- This part is the driven core of a slipping clutch in a hoist's gearbox. A gear wheel is gripped between two friction linings, and the hub passes its torque to the shaft.
- Datum: the shaft's shoulder, 13.8 across.
- Shaft: 9 mm, with a key 3 wide and 16 long from 4.5 to 20.5, standing 1.2 proud.
- Linings: 48 x 24.4 x 1.5, at 6 to 7.5 and 17.5 to 19. The first needs a friction face.
- Gear wheel between them: plain bearing of 20.05 bore.
- Pressure plate: 19 to 22.8, must turn with the hub and slide on it; its hole is 20.25 with two flats 18.25 apart.
- Disc springs: bore 20.4, 22.8 to 32.8. A collar's spigot starts at 31.6.
- As linings wear, plate and collar move up to 1.5 toward the shoulder.
- Slip torque 9.4 N m, spring force 2.1 kN, in grease.
- 5,000 a year.

A wide friction face and a slim sleeve have to be one piece. Turned from 48 mm bar, three quarters of the steel would become chips, so I drop-forge it in C45. The sleeve, friction face and bore are then turned in one chucking, which keeps the face square to the axis.

The flange is 48 mm across, like the lining, and 4 mm thick, on a 2 mm boss against the shoulder. The 20 mm sleeve carries the gear's bearing and centres the springs as far as it reaches; the collar's spigot centres the last one. Two flats, 18 mm apart, turn the pressure plate. They start at 17.5 mm, 1.5 mm before the new plate's face, so the plate can follow the wear. The sleeve ends at 30.1 mm for the same reason: the collar has 1.5 mm to travel before it would touch.

The key carries 9.4 N m / 4.5 mm = 2.1 kN on about 13 x 1.2 mm, or 134 N/mm², which C45 bears.

The part in CadQuery (millimetres):

```python
"""Clutch hub. Its flats drive the pressure plate. The shaft's shoulder lies at z = 85.5."""

import cadquery as cq

CLUTCH_X, CLUTCH_FLANGE_X, CLUTCH_D, CLUTCH_BORE, CLUTCH_SLEEVE, CLUTCH_FLATS = 85.5, 87.5, 48, 9, 20, 18
CLUTCH_FLANGE = 4
CLUTCH_PLATE = 3.8
CLUTCH_LINING = 1.5
FIRST_W = 10
DISC_H = 2
DISCS = 5
TAKE_UP = 1.5
CLUTCH_COLLAR = (26, 2.4, 1.2)
CLUTCH_KEY = (3, 16, 1.8, 1.4)
CLUTCH_KEYWAY = CLUTCH_KEY[0] + 0.02, CLUTCH_BORE / 2 + CLUTCH_KEY[3]  # width, and reach from the axis
FIRST_X = CLUTCH_FLANGE_X + CLUTCH_FLANGE + CLUTCH_LINING
PRESSURE_X = FIRST_X + FIRST_W + CLUTCH_LINING
DISCS_X = PRESSURE_X + CLUTCH_PLATE
DISCS_END = DISCS_X + DISCS * DISC_H
CLUTCH_FLATS_X = PRESSURE_X - TAKE_UP
CLUTCH_HUB_END = DISCS_END - CLUTCH_COLLAR[2] - TAKE_UP
EDGE = 0.4

hub = (
    cq.Workplane("XY", origin=(0, 0, CLUTCH_X))
    .circle(14 / 2)
    .extrude(CLUTCH_FLANGE_X - CLUTCH_X)
    .faces(">Z")
    .workplane()
    .circle(CLUTCH_D / 2)
    .extrude(CLUTCH_FLANGE)
    .faces(">Z")
    .workplane()
    .circle(CLUTCH_SLEEVE / 2)
    .extrude(CLUTCH_HUB_END - CLUTCH_FLANGE_X - CLUTCH_FLANGE)
)
hub = hub.faces("<Z or >Z").edges().chamfer(EDGE)
hub = hub.edges("%CIRCLE").edges(cq.selectors.RadiusNthSelector(-1)).chamfer(EDGE)
hub = hub.faces(">Z").workplane(origin=(0, 0, CLUTCH_HUB_END)).hole(CLUTCH_BORE)

flats = (
    cq.Workplane("XY", origin=(0, 0, CLUTCH_FLATS_X))
    .pushPoints([(0, side * (CLUTCH_FLATS / 2 + 2)) for side in (-1, 1)])
    .rect(CLUTCH_SLEEVE, 4)
    .extrude(CLUTCH_HUB_END - CLUTCH_FLATS_X)
)

width, reach = CLUTCH_KEYWAY
keyway = cq.Workplane("XY", origin=(0, 0, CLUTCH_X)).box(
    reach, width, CLUTCH_HUB_END - CLUTCH_X, centered=(False, True, False)
)

result = hub.cut(flats).cut(keyway)
```
